The shin tube of a prosthesis plugs into this socket at the foot of the knee, and the socket also closes the knee's air cylinder. Heights in mm from the lower end of the body's skirt.
- Skirt: 34 bore up to 25.4, then a cone to a 33 bore. The cylinder liner's foot is at 33.4. The skirt is split and a clamp squeezes it.
- Tube: 30 outside, in about 30 deep; it must be gripped by the same clamp.
- Clamp screws: two M6, crossing 18.5 behind the axis at 6.5 and 18.5. They may key the socket.
- Spring housing: screws in from below, M22 × 1, with a 20.5 × 1.5 O-ring at its shoulder.
- Loads: 1,450 N up from the tube; 12 bar down on the 33 bore, about 1,030 N.
- Airtight against the body; sweat and rain outside. 1,000 a year.

Gripping a tube and sealing air pull opposite ways: one wants a slit, the other a closed ring. So the lower part is slit, 5 mm wide, and the top 9 mm is whole and carries the O-ring.

The tube enters a 30.05 mm bore, 31.7 deep, and stands on a shoulder. The sleeve round it is 1.95 mm thick, thin enough to close under the clamp. A lip of 38 mm bears on the skirt's end and passes the wearer's weight on. Two notches of 3.15 mm radius take the clamp screws, so air pressure cannot push the socket out.

Above the shoulder a 23 mm recess holds the housing's O-ring, then comes the M22 × 1 thread. The outer groove, 29.6 mm at its root, squeezes a 2 mm cord by 15%.

It is turned from 7075-T6, slit and anodised against sweat.

CAD program (build123d, mm):

```python
"""Tube socket. z = 0 is its own lower end, 5.2 mm below the skirt's; x is forward."""

import cmath
import math
from collections import namedtuple
from build123d import *

Eye = namedtuple("Eye", "x z r")  # a circle that an outline wraps round; hollow if r is negative
LEAD_IN = 0.3  # chamfer at bores and shaft ends
FLANGE_Z = 30.3
SKIRT_D = 37.6
SKIRT_Z = 5.2
SKIRT_BORE = 34
JACKET_D = 33
SLIP = 0.05  # play of spigots, off the shaft
RING_GROOVE = 2.5  # for O-rings of 2 mm cord, which stand still and are squeezed 15%
BORE_ROOT = 29.6
TUBE_BORE, TUBE_SEAT, SOCKET_TOP, SOCKET_SEAL_Z = 30.05, 31.7, 38.5, 35.3
LIP_D, LIP_FOOT_D, LIP_EDGE = 38, 32, 1
SOCKET_SLIT, SOCKET_SLIT_TOP = 5, 29.5
RING_H = FLANGE_Z - SKIRT_Z - 0.2
CLAMP_X = -18.5
CLAMP_PITCH = 12
CLAMP_ZS = [SKIRT_Z + RING_H / 2 + k * CLAMP_PITCH / 2 for k in (1, -1)]
NOTCH_R = 3.15  # the clamp screws key skirt and socket together; in the skirt both lie in one long notch
BARREL_THREAD = 22
BARREL_PORT_D = 23
BARREL_PORT_L = 2
ON_FLOOR = (Align.CENTER, Align.CENTER, Align.MIN)


def outline(corners):
    """A face of lines and arcs, anticlockwise: (x, z) is a sharp corner, (x, z, r) a rounded one, an Eye a circle to wrap."""
    spots = [(complex(*c[:2]), c.r if isinstance(c, Eye) else 0) for c in corners]
    ways = [(q - p) / abs(q - p) * cmath.exp(-1j * math.asin((s - r) / abs(q - p))) for (p, r), (q, s) in zip(spots, spots[1:] + spots[:1])]
    bends = []
    for corner, (centre, r), way_in, way_out in zip(corners, spots, ways[-1:] + ways, ways):
        turn = cmath.phase(way_out / way_in)
        if r:
            turn %= math.copysign(math.tau, r)
        elif len(corner) == 3:
            r = math.copysign(corner[2], turn)
            centre += way_in * r * (1j - math.tan(turn / 2))
        bends.append([centre - 1j * way_in * r * cmath.exp(1j * turn * k) for k in (0, 0.5, 1)])
    edges = []
    for bend, following in zip(bends, bends[1:] + bends[:1]):
        start, middle, end, onward = [(p.real, p.imag) for p in (*bend, following[0])]
        if math.dist(start, end) > 1e-6:
            edges.append(Edge.make_three_point_arc(start, middle, end))
        if math.dist(end, onward) > 1e-6:
            edges.append(Edge.make_line(end, onward))
    return Face(Wire(edges))


def side_view(corners):
    return Plane.XZ * outline(corners)


def round_stock(d, z0, z1, mode=Mode.ADD):
    with Locations((0, 0, z0)):
        Cylinder(d / 2, z1 - z0, align=ON_FLOOR, mode=mode)


def bore(d, z0, z1):
    round_stock(d, z0, z1, Mode.SUBTRACT)


def groove(root, z, width):
    revolve(side_view([(root / 2, z - width / 2), (root, z - width / 2), (root, z + width / 2), (root / 2, z + width / 2)]), Axis.Z, mode=Mode.SUBTRACT)


def rims(part, *spots):
    """The circular edges about z at each (diameter, z)."""
    return [e for e in part.edges().filter_by(GeomType.CIRCLE) for d, z in spots if abs(e.radius - d / 2) < 1e-4 and (e.arc_center - Vector(0, 0, z)).length < 1e-4]


def clamp_notches():
    with Locations(*[Plane.XZ * Pos(CLAMP_X, z) for z in CLAMP_ZS]):
        Cylinder(NOTCH_R, SKIRT_D, mode=Mode.SUBTRACT)


with BuildPart() as socket:
    sleeve, spigot = (SKIRT_BORE - SLIP) / 2, (JACKET_D - SLIP) / 2
    revolve(side_view([(0, 0), (LIP_FOOT_D / 2, 0), (LIP_D / 2, SKIRT_Z - LIP_EDGE), (LIP_D / 2, SKIRT_Z), (sleeve, SKIRT_Z), (sleeve, FLANGE_Z), (spigot, FLANGE_Z + sleeve - spigot),
                       (spigot, SOCKET_TOP), (0, SOCKET_TOP)]), Axis.Z)
    groove(BORE_ROOT, SOCKET_SEAL_Z, RING_GROOVE)
    bore(TUBE_BORE, 0, TUBE_SEAT)
    bore(BARREL_PORT_D, TUBE_SEAT, TUBE_SEAT + BARREL_PORT_L)
    Hole(BARREL_THREAD / 2)
    chamfer(rims(socket, (TUBE_BORE, 0), (BARREL_PORT_D, TUBE_SEAT), (2 * spigot, SOCKET_TOP)), LEAD_IN)
    with BuildSketch(Plane.YZ):
        SlotOverall(2 * SOCKET_SLIT_TOP, SOCKET_SLIT, rotation=90)
    extrude(amount=-LIP_D, mode=Mode.SUBTRACT)
    clamp_notches()

result = socket.part
```
